- The rear half of a robot waitress's skirt: a visible cover that carries only itself, its hatch and a charging socket, and takes knocks from chairs.
- Datum: the floor and the robot's upright axis.
- Shape, set by the styling: an oval cone, 498 x 448 mm at 184 mm height, slightly bulging, down to 194 x 175 mm at 845 mm. The front half meets it in the plane across the axis, and the joint must not show.
- The top hangs on a collar inside.
- Hem: two M4 screws with 12 mm washers go into steel tabs, 210 mm up, 40° to each side of straight back. The base cover's top is 2 mm below the hem.
- A flush service hatch sits in a window of 200 x 260 mm with 40 mm corners, centred 400 mm up, with a gap of 0.8 mm all round. Five screws hold it on a frame that is bonded inside the skirt.
- A charging socket with a 16 mm thread sits 228 mm up, in the middle.
- Wiped with damp cloths; 10 to 35 °C.
- 300 a year.

This is a large, curved, lightly loaded skin, needed 300 times a year. Vacuum-formed ABS suits it: one simple tool, minutes for each piece, and a surface that bonds and paints well. Laminate would take hours of handwork, and an injection mould this large would not pay.

The skirt is split at its widest line, so the half lifts straight off its tool. The sheet starts at 5 mm, because it thins to about 3 mm over the deep form.

After forming, the hatch's window is trimmed out. Its 40 mm corners keep cracks from starting there. The socket's hole is 16.2 mm.

The hem holes are 8 mm for M4 screws, which gives 2 mm of float each way. The skirt hangs from the top and grows: 660 mm x 0.00008 x 25 K is about 1.3 mm, less than the 2 mm gap under the hem. With tight holes, that growth and the trimming error would strain the shell. The 12 mm washers cover the holes.

CAD program (CadQuery, mm):

```python
"""Skirt back."""

import math
import cadquery as cq

SIDES = (1, -1)  # left, right
FAR = 600
WALL = 3
BUTT = 0.18
HEM_Z = 184
WAIST_Z = 845
SKIRT_ROWS = [(0, 275), (63, 268), (160, 253), (275, 232), (390, 208), (505, 183), (615, 156), (710, 130), (785, 109), (845, 97), (875, 95)]  # z, half width
SKIRT_DEPTH, SKIRT_FULL = 0.9, 2.2  # depth over width; 2 is an ellipse
HATCH_Z = 400
HATCH_W = 200
HATCH_H = 260
HATCH_R = 40
FLOAT_HOLE = 8
CHARGE_Z = 228
CHARGE_D = 16
TAB_Z = 210
TAB_ANGLE = 40


def even(rows, count, span):
    """Rows at even steps, on curves that pass through the given ones and never overshoot them."""
    steps = [span(a, b) for a, b in zip(rows, rows[1:])]
    rates = [[(v - u) / h for u, v in zip(a, b)] for a, b, h in zip(rows, rows[1:], steps)]
    slopes = [rates[0], *([2 * p * q / (p + q) if p * q > 0 else 0 for p, q in zip(a, b)] for a, b in zip(rates, rates[1:])), rates[-1]]
    run, out = [sum(steps[:i]) for i in range(len(steps) + 1)], []
    for i in range(count):
        s = i * run[-1] / (count - 1)
        k = min(sum(r <= s for r in run), len(steps)) - 1
        t, h = (s - run[k]) / steps[k], steps[k]
        out.append([(1 + 2 * t) * (1 - t) ** 2 * a + t * (1 - t) ** 2 * h * p + t * t * (3 - 2 * t) * b + t * t * (t - 1) * h * q
                    for a, b, p, q in zip(rows[k], rows[k + 1], slopes[k], slopes[k + 1])])
    return out


def turns(count):
    return [2 * math.pi * (j + 0.5) / count for j in range(count)]


def oval(turn, wide, deep, full):
    """A point of a superellipse."""
    c, s = math.cos(turn), math.sin(turn)
    k = (abs(c) ** full + abs(s) ** full) ** (-1 / full)
    return wide * k * c, deep * k * s


def skin(rings, inset, ruled=False):
    """A smooth solid through rings of points, each moved inward along the surface's normal."""
    count, wires = len(rings[0]), []
    for i, ring in enumerate(rings):
        before, after = rings[max(i - 1, 0)], rings[min(i + 1, len(rings) - 1)]
        points = [p - (ring[(j + 1) % count] - ring[j - 1]).cross(after[j] - before[j]).normalized() * inset for j, p in enumerate(ring)]
        if i in (0, len(rings) - 1):
            square = (ring[count // 4] - ring[0]).cross(ring[count // 2] - ring[0]).normalized()
            level = sum(p.dot(square) for p in points) / count
            points = [p + square * (level - p.dot(square)) for p in points]
        edge = cq.Edge.makeSpline(points, periodic=True, parameters=list(range(count + 1)))
        wires.append(cq.Wire.assembleEdges([edge]))
    return cq.Solid.makeLoft(wires, ruled)


def skirt_body(inset):
    rows = even(SKIRT_ROWS, 18, lambda a, b: b[0] - a[0])
    return skin([[cq.Vector(*oval(t, wide, wide * SKIRT_DEPTH, SKIRT_FULL), z) for t in turns(28)] for z, wide in rows], inset)


def spot(body, start, way):
    """Where a line from inside leaves a body, with z along the surface's normal."""
    start, way = cq.Vector(*start), cq.Vector(*way)
    inside = cq.Edge.makeLine(start, start + way * FAR).intersect(body)
    point = max((v.Center() for v in inside.Vertices()), key=lambda p: p.dot(way))
    side = max(body.Faces(), key=lambda f: f.Area())
    normal = side.normalAt(point)
    normal = normal if normal.dot(way) > 0 else normal * -1
    return cq.Plane(origin=point, xDir=cq.Vector(0, 0, 1).cross(normal), normal=normal)


def drill(plane, diameter, depth, above=1):
    """A cutter for a hole square to a curved face."""
    return cq.Workplane(plane).workplane(offset=above).circle(diameter / 2).extrude(-(depth + above))


outer = skirt_body(0)
HEM_SPOTS = [spot(outer, (0, 0, TAB_Z), (s * math.sin(math.radians(TAB_ANGLE)), math.cos(math.radians(TAB_ANGLE)), 0)) for s in SIDES]
CHARGE_SPOT = spot(outer, (0, 0, CHARGE_Z), (0, 1, 0))

back_half = cq.Workplane("XY", origin=(0, BUTT / 2, HEM_Z)).box(2 * FAR, FAR, WAIST_Z - HEM_Z, centered=(True, False, False))
hatch = (
    cq.Workplane("XZ")
    .center(0, HATCH_Z)
    .rect(HATCH_W, HATCH_H)
    .extrude(-FAR)
    .edges("|Y")
    .fillet(HATCH_R)
)

half = (
    cq.Workplane(obj=outer)
    .intersect(back_half)
    .cut(cq.Workplane(obj=skirt_body(WALL)))
    .cut(hatch)
)
for plane in HEM_SPOTS:
    half = half.cut(drill(plane, FLOAT_HOLE, 2 * WALL))
half = half.cut(drill(CHARGE_SPOT, CHARGE_D + 0.2, 2 * WALL))

result = half
```
